A tube flaring tool grips the tube between two bars. This one is the half that opens, and it also gives the fitter something to hold or put in a vice.

Datum: the axis of the 12.70 mm tube, with distances along the bar.

- It holds tubes of 19.05 mm at -24.5, 12.70 mm at 0 and 15.88 mm at +22, with the joint faces 0.7 mm apart before tightening.
- 45° flares are 22.9–24.0, 15.4–16.6 and 18.6–19.7 mm across. All are pressed from the underside, the 12.70 mm size also from the top.
- M8 bolts cross it at mid-height at -47 and +46. The first stays in the bar and acts as its hinge; the second must swing out past the end.
- Nuts on 15 mm washers press on the outer face with 3 kN each. Their wings sweep a 20 mm radius.
- Thrust along the tube: up to 4 kN.
- A press frame allows 15.1 mm of width and 16 mm of height.
- The tool's tray ends at -125.
- Quantity: 5,000 a year, for damp vans.

The bar has two different ends because its bolts do different jobs. At -47 an 8.1 mm hole keeps the hinge bolt captive. At +46 an 8.15 mm fork, open at the end, lets the other bolt swing out once its nut is slack. Both fit closely, so the two halves stay level.

The section is 15 mm square, inside the frame's limits. The bar runs to -98, which leaves 31 mm beyond the sweep of the near nut's wings: enough for a vice, short for a whole hand.

It is milled from 42CrMo4, with hardened seats and satin chrome. The half seats are centred 0.35 mm outside the joint face, so they are round at the 0.7 mm gap. Countersinks of 23.2, 15.6 and 19 mm suit the three flares. Ridges at 0.75 mm pitch turn their square flanks toward the flare and hold the tube against the cone. Behind the deepest grooves 5.2 mm of steel remains.

The model, in CadQuery:

```python
"""Long bar."""

import cadquery as cq
from math import radians, sqrt, tan

INCH = 25.4
BAR_W = BAR_H = 15
BAR_EDGE_R = 2
BAR_END_D, BAR_END_ANGLE = 14.5, 40  # flat left by the turned bevel
NEAR_Y = -47
FAR_Y = 46
PIN_TO_END, TAIL = 7, 44
BAR_END = FAR_Y + PIN_TO_END
SHORT_START = NEAR_Y - PIN_TO_END
LONG_START = SHORT_START - TAIL
FORK_W = 8.15  # forks and bolt hole fit the bolts closely, and so keep the bars level
BOLT_HOLE = 8.1
SEATS = [
    (-24.5, 3 / 4 * INCH, 23.2, 0),
    (0, 1 / 2 * INCH, 15.6, 15.6),
    (22, 5 / 8 * INCH, 19, 0),
]
SHIM = 0.7  # with the bars so far apart each seat is round and at tube size; the nuts draw it in from there
LEAD_IN, LEAD_IN_ANGLE = 1.3, 20  # flares the edges of each half seat, so deep from its axis
RIDGE_PITCH, RIDGE_ANGLE, RIDGE_LAND = 0.75, 45, 0.1
RIDGE_RISE = RIDGE_PITCH - RIDGE_LAND
RIDGE_DEPTH = RIDGE_RISE / tan(radians(RIDGE_ANGLE))
THROAT_LAND = 0.25  # the least plain bore between a countersink and the first groove


def turned(points):
    """The solid that a half section of (radius, z) points sweeps about z."""
    return cq.Workplane("XZ").polyline(points).close().revolve(360, (0, 0, 0), (0, 1, 0))


def ridge_depths(tube, under, top):
    """Depths of the grooves from a countersunk face. With two such faces, each has its own, down to a square ridge at the middle."""
    first = (max(under, top) - tube) / 2 + THROAT_LAND + RIDGE_RISE
    last = (BAR_H - RIDGE_PITCH) / 2 if top else BAR_H - RIDGE_PITCH
    return [last - k * RIDGE_PITCH for k in range(int((last - first) / RIDGE_PITCH), -1, -1)]


def seat_section(tube, under, top):
    """Half section of a seat. The square flank of every ridge looks toward the nearer countersink."""
    r, ridges = tube / 2, []
    for depth in ridge_depths(tube, under, top):
        ridges += [(r, depth - RIDGE_RISE), (r + RIDGE_DEPTH, depth), (r, depth)]
    points = [(0, 0), (under / 2, 0), (r, under / 2 - r), *ridges]
    upper = [(top / 2, 0), (r, top / 2 - r), *ridges] if top else [(r, 0)]
    points += [(x, BAR_H - depth) for x, depth in reversed(upper)]
    return [(x, depth - BAR_H / 2) for x, depth in [*points, (0, BAR_H)]]


def lead_in(tube):
    """Half the width of a seat where its flared edges begin, and level with its axis."""
    half = sqrt((tube / 2) ** 2 - LEAD_IN ** 2)
    return half, half + LEAD_IN * tan(radians(LEAD_IN_ANGLE))


def clamp_bar(side, start):
    """What both bars share: section, bevelled ends and half seats. side: 1 lies on +x."""
    middle = side * BAR_W / 2
    bevel = (BAR_H - BAR_END_D / 2) * tan(radians(BAR_END_ANGLE))
    envelope = (
        cq.Workplane("XY", origin=(middle, 0, 0))
        .polyline([(0, start), (BAR_END_D / 2, start), (BAR_H, start + bevel), (BAR_H, BAR_END - bevel),
                   (BAR_END_D / 2, BAR_END), (0, BAR_END)])
        .close()
        .revolve(360, (0, 0, 0), (0, 1, 0))
    )
    bar = (
        cq.Workplane("XY", origin=(middle, (start + BAR_END) / 2, 0))
        .box(BAR_W, BAR_END - start, BAR_H)
        .edges("|Y and >X" if side > 0 else "|Y and <X")
        .fillet(BAR_EDGE_R)
        .intersect(envelope)
    )
    for y, tube, *countersinks in SEATS:
        half, mouth = lead_in(tube)
        flare = (
            cq.Workplane("XY", origin=(-side * SHIM / 2, y, 0))
            .polyline([(0, -mouth), (side * LEAD_IN, -half), (side * LEAD_IN, half), (0, mouth)])
            .close()
            .extrude(BAR_H, both=True)
        )
        seat = turned(seat_section(tube, *countersinks)).translate((-side * SHIM / 2, y, 0))
        bar = bar.cut(flare).cut(seat)
    return bar


def make_long_bar():
    openings = (
        cq.Workplane("YZ")
        .moveTo(NEAR_Y, 0)
        .circle(BOLT_HOLE / 2)
        .moveTo(BAR_END, 0)
        .slot2D(2 * PIN_TO_END + FORK_W, FORK_W)  # the far bolt swings out of this fork
        .extrude(BAR_W)
    )
    return clamp_bar(1, LONG_START).cut(openings)


result = make_long_bar()
```
